The lift chains of a pallet shuttle are tensioned by moving packing from one end of a bearing block to the other. This is the coarse packing, in steps of 2 mm; finer leaves exist already.

- The block's end face is 88 mm high and 20 wide.
- Two M10 screws enter it on its centre line, 34 above and 34 below the middle. They pass through the chassis plate and the packing.
- A fitter reaches it from above. The block must stay hung on its lower screw while packing is moved.
- The chain presses the block against its packing with up to 6.7 kN.
- Cold stores leave condensation in the joint, and the packing must still come apart after years.

Each shuttle holds 12, so 2,400 a year.

The leaf covers the block's whole end face, 88 x 20, so the block stays square when the pack changes. Some 1,500 mm² is left around the screws, and 6.7 kN presses on it with only 4.5 MPa.

The two screw openings differ. The upper one is an 11 mm hole, the lower one an 11 mm slot that is open at the bottom. With the upper screw out and the lower one slack, the leaf lifts straight up, and the block never comes loose. The closed hole keeps a fitted leaf from working its way out.

Sheet 2 mm thick gives the step directly, with no machining of the faces. Stainless steel needs no coating, which would change the thickness, and doesn't rust into the pack. The outline is cut by laser, with corners rounded by 2.

The model, in CadQuery:

```python
"""Thick shim, drawn flat about the middle of the block's end face; +x is up."""

import cadquery as cq

CLEAR = {3: 3.4, 4: 4.5, 5: 5.5, 6: 6.6, 8: 9, 10: 11, 12: 13.5}
MEMBER_TOP = 148
LIFT_Z = 104
BLOCK_T = 20
BLOCK_SCREW_PITCH = 68
SHIM_T = {"Thin": 0.5, "Thick": 2}

thickness = SHIM_T["Thick"]

leaf = (
    cq.Workplane("XY")
    .box(2 * (MEMBER_TOP - LIFT_Z), BLOCK_T, thickness, centered=(True, True, False))
    .edges("|Z")
    .fillet(2)
    .faces(">Z")
    .workplane(origin=(0, 0, 0))
    .pushPoints([(BLOCK_SCREW_PITCH / 2, 0)])
    .hole(CLEAR[10])
)

# Lets the screw move from the open end to its place in the block
slot = (
    cq.Workplane("XY")
    .center(-(BLOCK_SCREW_PITCH + BLOCK_T) / 2, 0)
    .slot2D(BLOCK_T + CLEAR[10], CLEAR[10])
    .extrude(thickness)
)

result = leaf.cut(slot)
```
